Operators start a driverless vehicle from a panel on its front, which also closes the space behind. The panel fits between two corner covers whose ends are 302 mm apart, and beneath a top plate whose underside is 90 mm above the panel's lower edge. The panel may not go below that edge, because safety scanners look out there.

From the middle of the lower edge, with x to the left as seen from in front of the vehicle, four 22 mm controls to IEC 60947-5-1 sit at x = −113, −64, 90 and 131, 43 mm up. Their fixing rings behind are 29 mm across. Two 2 mm brackets, at x = −88 and 110, are welded to the back and hold the panel. It must come off with the top plate in place, and it takes the push of a hand. Build 100 a year.

This is a flat face with four holes that must not drum or bow when a button is pressed. I use 1.5 mm DC01, laser cut and bent once.

The upper edge turns inward as a 14 mm flange. It stiffens the long edge between the two brackets and slides under the top plate with 0.5 mm to spare, so the panel pulls straight out. The lower edge stays plain, clear of the scanners' view. At 301 mm long, the panel leaves 0.5 mm to the corner cover at each end.

The holes are 22.3 mm, the standard size for these controls. Between the rings at x = 90 and 131 there are 12 mm free, and the bracket at 110 stands in that gap. Hands meet the cut edges, so they are brushed to a 0.3 mm break before powder coating.

The model, in CadQuery:

```python
"""Front belt. Its lower edge lies at z = 184 and its outer face at y = 434; y points out of the vehicle. x is the brief's, but BUTTON_X counts the other way."""

import cadquery as cq

BELT_BOTTOM = 184
BASE_TOP = 280
PANEL_T = 1.5
BEND_R = 2
EDGE_BREAK = 0.3  # on cut edges that a hand meets: drawn where it is brushed; not drawn where it is milled, or the piece is tumbled
BELT_Y = 434
BELT_FRONT_X = 151
BELT_GAP = 0.5
BELT_FLANGE = 14
TOP_T = 6
BUTTON_Z, BUTTON_X, PANEL_HOLE = 227, (-131, -90, 64, 113), 22.3  # IEC 60947-5-1 hole for 22 mm controls
TOP_Z = BASE_TOP - TOP_T
BELT_TOP = TOP_Z - BELT_GAP


def brush(sheet, t):
    """Breaks the cut edges of a panel or plate on both faces, but for its round holes, which screws and fittings cover."""
    cuts = sheet.faces("<X or >X or <Y or <Z")
    return cuts.edges().filter(lambda edge: edge.Length() > t + 0.001).chamfer(EDGE_BREAK)


def belt_panel(half, wall, flange=BELT_FLANGE):
    """A panel on the +y side of the origin, whose flange slides under the top plate."""
    outer_r = BEND_R + PANEL_T
    return (
        cq.Workplane("YZ")
        .moveTo(wall, BELT_BOTTOM)
        .lineTo(wall, BELT_TOP - outer_r)
        .tangentArcPoint((-outer_r, outer_r))
        .lineTo(wall - flange, BELT_TOP)
        .lineTo(wall - flange, BELT_TOP - PANEL_T)
        .lineTo(wall - outer_r, BELT_TOP - PANEL_T)
        .tangentArcPoint((BEND_R, -BEND_R))
        .lineTo(wall - PANEL_T, BELT_BOTTOM)
        .close()
        .extrude(half - BELT_GAP, both=True)
    )


def make_front_belt(brushed=True):
    buttons = (
        cq.Workplane("XZ", origin=(0, BELT_Y, BUTTON_Z))
        .pushPoints([(-x, 0) for x in BUTTON_X])
        .circle(PANEL_HOLE / 2)
        .extrude(PANEL_T)
    )
    panel = belt_panel(BELT_FRONT_X, BELT_Y).cut(buttons)
    return brush(panel, PANEL_T) if brushed else panel


result = make_front_belt()
```
